Inside a toy car, a cam opens the hinged roof through this slide. Positions are (x, height) from mid wheelbase and floor; "out" is from the middle plane.

- Cam: centre (2.8, 55.9), 4 mm thick, base radius 6, tip 20.9. It must push you 17 mm backward, starting from a 5 mm round contact at (-2.5, 62.9).
- Roof: hinged at (-73.8, 64.8). Its keel, 1.6 to 4.7 out on the far side, has a 4.8 mm slot that starts at (-59.6, 86.9).
- Gearbox: a groove each side, height 80.2 to 82.8, x = -50.5 to 3.4, between 3.5 and 11.5 out. The slot where you leave it is 3.6 mm wide, from height 78 to 88.8.
- Body: you pass its rear wall through an opening from height 78 to 91.3, which reaches 4.4 mm out on the near side and 4.9 on the far.
- Return spring: 7 mm outside, 5.8 inside, axis height 68, from x = -56.1 to your seat at -24.1; 4 to 9.5 N.
- Keep off the 2.5 mm shafts at (-20.5, 85.5) and (-47, 75.6).

If a child holds the roof shut, expect up to 140 N. The cam is acetal. Greased; 200,000 a year.

The rod slides on an acetal cam and in plastic grooves, so PA6 suits it: tough, and unlike its partner. It is injection moulded and parted in the middle of its web.

The web is 3 mm thick and passes the 3.6 mm slot. It runs between the two shafts to the nose. Outside the gearbox, flanges along the top edge stiffen the long arm sideways; the far one stops short of the nose to leave the keel free.

A crossbar 36 mm long and 2.2 mm high runs in both grooves. Its length resists tipping, because cam, spring and roof all push at different heights. The cam's contact is a 5 mm finger, 4 mm wide like the cam. A flat spigot reaches 12 mm into the spring.

At the nose a 4.5 mm stub enters the keel's slot. At 140 N, 1.6 mm from the web, it bends at about 224 N mm / 8.7 mm³ = 26 MPa. The held roof still has to be tried on samples.

CAD program (FreeCAD, mm):

```python
"""Push rod. The cam pushes its finger, the spring sits on its spigot, and the stub at its nose runs in the roof's keel."""

import FreeCAD as App
import Part
from FreeCAD import Vector
from math import cos, radians, sin, tan


def polar(origin, radius, angle):
    return origin[0] + radius * cos(radians(angle)), origin[1] + radius * sin(radians(angle))


WALL = 1.6
DRAFT = 0.6
PLAY = 0.3
SHOW_M = 1
BIG_Z = 30
TEAL = (-20.5, 85.5)
PURPLE = polar(TEAL, SHOW_M * BIG_Z + PLAY, -10)
MODULE = 0.6
PINION_Z = 10
CAM_Z = 74
CASE_IN = 11.5


def centres(z1, z2):
    """Without allowance: the play of the bearings opens each mesh."""
    return MODULE * (z1 + z2) / 2


CAM = polar(PURPLE, centres(CAM_Z, PINION_Z), 255)
CASE_BACK = -57.7
CAM_BASE = 6
CAM_W = 4
RETURN_L = 32
FOLLOWER_D = 5
ROD_FINGER = polar(CAM, CAM_BASE + PLAY + FOLLOWER_D / 2, 127.3)
ROD_T, ROD_NOSE, STUB_D = 3, (-59.6, 86.9), 4.5
RAIL = (-33, 80.4, 3, 82.6)
ROD_SPRING = (CASE_BACK + WALL, 68)


def outline(*corners):
    """A face through corners (x, y, radius)."""
    points = [Vector(x, y, 0) for x, y, radius in corners]
    bends = []
    for i, corner in enumerate(points):
        radius = corners[i][2]
        if not radius:
            bends.append((corner, corner, corner))
            continue
        back = (points[i - 1] - corner).normalize()
        ahead = (points[(i + 1) % len(points)] - corner).normalize()
        half = back.getAngle(ahead) / 2
        reach = radius / tan(half)
        middle = corner + (back + ahead).normalize() * (radius / sin(half) - radius)
        bends.append((corner + back * reach, middle, corner + ahead * reach))

    edges = []
    for i, (start, middle, end) in enumerate(bends):
        edges.append(Part.LineSegment(bends[i - 1][2], start).toShape())
        if corners[i][2]:
            edges.append(Part.Arc(start, middle, end).toShape())
    return Part.Face(Part.Wire(edges))


def plate(face, z0, z1):
    return face.translated(Vector(0, 0, z0)).extrude(Vector(0, 0, z1 - z0))


def disc(at, d, z0, z1):
    return Part.makeCylinder(d / 2, z1 - z0, Vector(*at, z0))


(x0, z0, x1, z1), (nx, nz), (fx, fz) = RAIL, ROD_NOSE, ROD_FINGER
seat, axis = ROD_SPRING[0] + RETURN_L, ROD_SPRING[1]
top = [(-27.5, 90.6, 1), (-42, 90.6, 30), (nx, nz + 3.3, 0)]
web = outline((fx, fz - 1.9, 0), (fx + 1, fz, 0), (fx + 1, z1 - 1, 0), (-22.2, z1 - 1, 0), (-22.2, 87, 1), (-27.5, 88.4, 0), *top, (nx, nz - 3.3, 0),
              (-47, 78.4, 20), (-28.5, 78.4, 3), (seat, 73.5, 2), (seat, fz - 1.9, 2))
flange = outline(*top, (nx, nz + 1.3, 0), (-42, 88.6, 30), (-27.5, 88.6, 0))

spigot = outline((seat - 12, axis - 2.3, 1.5), (seat + 12, axis - 2.3, 1.5), (seat + 12, axis + 2.3, 1.5), (seat - 12, axis + 2.3, 1.5))

# The rail narrows from its middle towards both ends
rail_h = CASE_IN - PLAY
slope = rail_h * tan(radians(DRAFT))
rail = Part.makeWedge(
    x0, 0, -z1, -z1 + slope, x0 + slope,
    x1, rail_h, -z0, -z0 - slope, x1 - slope,
).rotated(Vector(0, 0, 0), Vector(1, 0, 0), 90)

short_flange = plate(flange, -4, 0).common(Part.makeBox(48, 20, 4, Vector(-48, 80, -4)))

rod = plate(web, -ROD_T / 2, ROD_T / 2).multiFuse([
    plate(spigot, -ROD_T / 2, ROD_T / 2),
    disc(ROD_FINGER, FOLLOWER_D, -CAM_W / 2, CAM_W / 2),
    rail,
    rail.rotated(Vector(0, (z0 + z1) / 2, 0), Vector(1, 0, 0), 180),
    plate(flange, 0, 4),
    short_flange,
    disc(ROD_NOSE, 6.8, -ROD_T / 2, 4),
    disc(ROD_NOSE, STUB_D, -4.5, 0),
])
rod = rod.cut(disc(ROD_NOSE, 1.8, -4.5, 4)).removeSplitter()

result = rod
Part.show(result)
```
